- Connects a robot's forearm to its roll bearing and ring gear, and lets the cables through.
- Datum: the face on which the forearm sits. Distances run back from it.
- Forearm: 60 H7 bore, 8.5 mm deep, in front of the face. A 6 mm dowel at radius 43 sets its angle.
- Bearing: 80 mm bore, from 20 to 36 mm.
- Ring gear: its spigot enters the bearing from behind, up to 33.6 mm.
- Eighteen M5 holes on a 70 mm circle pass through the ring gear. Twelve line up with threads in the forearm. The other six must hold cable pipe, gear, bearing and this part together before the forearm comes. All heads bear on the pipe's flange, 46 mm back.
- Lip seal: 100 mm shaft, from 3 to 12 mm.
- Cables need 48 mm clear.
- Peak loads: 610 N m bending, 120 N m torque. 3,000 a year.

The seal runs on this part and the bearing sits on it, so I choose C45, turned and then ground on those diameters. Aluminium would wear under the lip.

The steps follow the neighbours. A 59.97 mm pilot, 8 mm long, centres the forearm. The 100 mm seal track comes next, then a 94 mm shoulder for the bearing's inner ring. The 80 mm journal ends at 33 mm, 0.6 mm short of the gear's spigot, so the screws clamp the bearing and not the two parts on each other.

The bore is 54 mm and leaves a 3 mm wall in the pilot. Twelve of the holes run through to the forearm and six are blind M5 threads, so the spindle can be built on the bench. Under 610 N m the most loaded of the twelve screws sees 4 × 610 / (12 × 0.07) = 2.9 kN.

The part in build123d (millimetres):

```python
"""J4 hub. The face on which the forearm sits lies at z = 200, with the forearm toward +z."""

import math
from typing import NamedTuple
from build123d import *

HERE = Location()
PITCH = {3: 0.5, 4: 0.7, 5: 0.8, 6: 1, 8: 1.25, 10: 1.5, 12: 1.75, 16: 2, 20: 2.5}  # ISO 261, coarse
CLEARANCE = {3: 3.4, 4: 4.5, 5: 5.5, 6: 6.6, 8: 9, 10: 11, 12: 13.5, 16: 18}  # ISO 273, medium; M16 is 0.5 wider
COUNTERBORE = {3: 6.5, 4: 8, 5: 10, 6: 11, 8: 15, 10: 18, 16: 32}
CLINCH = {4: (5.4, 7.9), 5: (6.4, 8.7)}  # self-clinching nuts: hole, body
PRESS = 0.02
CAP = "ISO4762"
SUNK = "ISO10642"
LEAD_IN = 0.5


def polar(radius, angle, about=(0, 0)):
    return about[0] + radius * math.cos(math.radians(angle)), about[1] + radius * math.sin(math.radians(angle))


def spots(frame, points, z, way=1):
    """Places on the level z of a frame, looking along its z axis or against it."""
    return [frame * Pos(x, y, z) * Rot(0 if way > 0 else 180, 0, 0) for x, y in points]


def circle_of(count, diameter, start=0):
    return [polar(diameter / 2, start + 360 * k / count) for k in range(count)]


def chained(arcs):
    """The face inside a row of corners (one point) and arcs (three points), joined by lines."""
    edges = []
    for this, following in zip(arcs, arcs[1:] + arcs[:1]):
        if len(this) == 3:
            edges.append(Edge.make_three_point_arc(*this))
        if (this[-1] - following[0]).length > 1e-5:
            edges.append(Edge.make_line(this[-1], following[0]))
    face = Face(Wire(edges))
    return face if face.normal_at().Z > 0 else -face


def outline(corners):
    """A circle of that diameter, or a polygon of (x, y) and (x, y, radius) corners."""
    if isinstance(corners, Face):
        return corners
    if not isinstance(corners, list):
        return Face(Wire.make_circle(corners / 2))
    arcs = []
    for before, corner, after in zip(corners[-1:] + corners, corners, corners[1:] + corners[:1]):
        p, radius = Vector(*corner[:2]), corner[2] if len(corner) > 2 else 0
        a, b = (Vector(*before[:2]) - p).normalized(), (Vector(*after[:2]) - p).normalized()
        half = math.radians(a.get_angle(b)) / 2
        leg = radius / math.tan(half)
        arcs.append([p + a * leg, p + (a + b).normalized() * (radius / math.sin(half) - radius), p + b * leg] if radius else [p])
    return chained(arcs)


def steps(z, *lengths):
    """Corners (diameter, z) of a stepped shaft or bore: from z, each (diameter, up to z)."""
    corners = []
    for diameter, end in lengths:
        corners, z = corners + [(diameter, z), (diameter, end)], end
    return corners


def half_section(outside, inside=None, edge=LEAD_IN):
    """Corners (radius, z) of a round piece, its edges broken."""
    loop = [Vector(d / 2, z) for d, z in outside + (inside or [(0, outside[0][1]), (0, outside[-1][1])])[::-1]]
    corners = []
    for before, p, after in zip(loop[-1:] + loop, loop, loop[1:] + loop[:1]):
        a, b = p - before, after - p
        size = min(edge, 0.4 * a.length, 0.4 * b.length)
        broken = edge and p.X > 0 and a.normalized().cross(b.normalized()).Z > 0.95
        corners += [p - a.normalized() * size, p + b.normalized() * size] if broken else [p]
    return [(round(p.X, 4), round(p.Y, 4)) for p in corners]


def turn(corners, place=HERE, mode=Mode.ADD):
    revolve(place * Plane.XZ.location * outline(corners), Axis.Z.located(place), mode=mode)


class Pocket(NamedTuple):
    """A milled face, seat or window: its floor lies at place, and it is open for height above."""
    place: Location
    shape: object
    height: float
    fit: bool = False  # a finished seat, with a lead-in

    def solids(self):
        if not self.fit:
            return [self.place * Solid.extrude(outline(self.shape), (0, 0, self.height))]
        r, h = self.shape / 2, self.height
        return [self.place * Solid.revolve(Plane.XZ * outline([(0, 0), (r, 0), (r, h - LEAD_IN), (r + LEAD_IN, h), (0, h)]), 360, Axis.Z)]


class Drilled(NamedTuple):
    """A hole with its mouth at place; d is a thread's major diameter."""
    place: Location
    d: float
    depth: float
    pitch: float = 0
    blind: bool = False
    countersink: float = 0

    def solids(self):
        r, core, floor = self.d / 2, (self.d - self.pitch) / 2, -self.depth - 2 * self.pitch
        mouth = [(self.countersink / 2, 0), (r, r - self.countersink / 2)] if self.countersink else [(r, 0)]
        end = [(core, -self.depth), (core, floor)] * bool(self.pitch) + [(0, floor - 0.36 * core)] if self.blind else [(0, -self.depth)]
        return [self.place * Solid.revolve(Plane.XZ * outline([(0, 0), *mouth, (r, -self.depth), *end]), 360, Axis.Z)]


def machine(cuts):
    """Takes pockets and holes out of the part that is being built."""
    large = [c for c in cuts if isinstance(c, Pocket) and c.shape not in COUNTERBORE.values()]
    for batch in [*([c] for c in large), [c for c in cuts if isinstance(c, Pocket) and c.shape in COUNTERBORE.values()],
                  [c for c in cuts if isinstance(c, Drilled)]]:
        if batch:
            add([solid for cut in batch for solid in cut.solids()], mode=Mode.SUBTRACT)


class Screws(NamedTuple):
    """A set of like screws: where their heads bear, and the length that they clamp."""
    d: int
    length: int
    seats: list
    grip: float
    head: str = CAP

    def clear(self, start=0, end=None, sunk=0):
        """Clearance holes between two depths under the heads, with counterbores sunk deep."""
        cone = 2.24 * self.d * (self.head == SUNK and not start)
        holes = [Drilled(s * Pos(0, 0, -start), CLEARANCE[self.d], (end or self.grip) - start, countersink=cone) for s in self.seats]
        return holes + [Pocket(s, COUNTERBORE[self.d], sunk) for s in self.seats if sunk]

    def tapped(self, through=0):
        depth = through or self.length - self.grip + 2 * PITCH[self.d]
        return [Drilled(s * Pos(0, 0, -self.grip), self.d, depth, PITCH[self.d], blind=not through) for s in self.seats]

    def clinched(self, sheet):
        """Holes for self-clinching nuts in a sheet of that thickness."""
        return [Drilled(s * Pos(0, 0, -self.grip), CLINCH[self.d][0], sheet) for s in self.seats]

    def at(self, frame):
        return self._replace(seats=[frame * s for s in self.seats])


PIPE_D = 60
PIPE_BORE = 54
ROOT_X, J4_BEARING_X = 200, 164
ROOT_PILOT = 8
ROOT_SPOTS = spots(HERE, circle_of(18, 70, 10), 154, -1)
J4_GEAR_SCREWS = Screws(5, 25, ROOT_SPOTS[::3], 13)  # they keep pipe, ring gear, bearing and hub together without the forearm
ROOT_SCREWS = Screws(5, 55, ROOT_SPOTS[1::3] + ROOT_SPOTS[2::3], ROOT_X - 154)
ROOT_DOWEL = Pos(-43, 0, ROOT_X)
J4_HUB = half_section(steps(J4_BEARING_X + 3, (80, 180), (94, 182), (100, ROOT_X), (PIPE_D - 0.03, ROOT_X + ROOT_PILOT)), steps(J4_BEARING_X + 3, (PIPE_BORE, ROOT_X + ROOT_PILOT)))
J4_HUB_CUTS = [*ROOT_SCREWS.clear(13), *J4_GEAR_SCREWS.tapped(), Drilled(ROOT_DOWEL, 6 - PRESS, 7, blind=True)]


def point(frame, *at):
    return [round(v, 3) for v in (frame * Pos(*at or (0, 0, 0))).position]


def way(frame, *direction):
    return [round(v, 6) for v in ((frame * Pos(*direction or (0, 0, 1))).position - frame.position).normalized()]


def end(on, by, place, **more):
    return {"on": on, "by": by, "at": point(place), "out": way(place), **more}


corners = J4_HUB
cuts = J4_HUB_CUTS

with BuildPart() as piece:
    turn(corners)
    machine(cuts)

result = piece.part
```
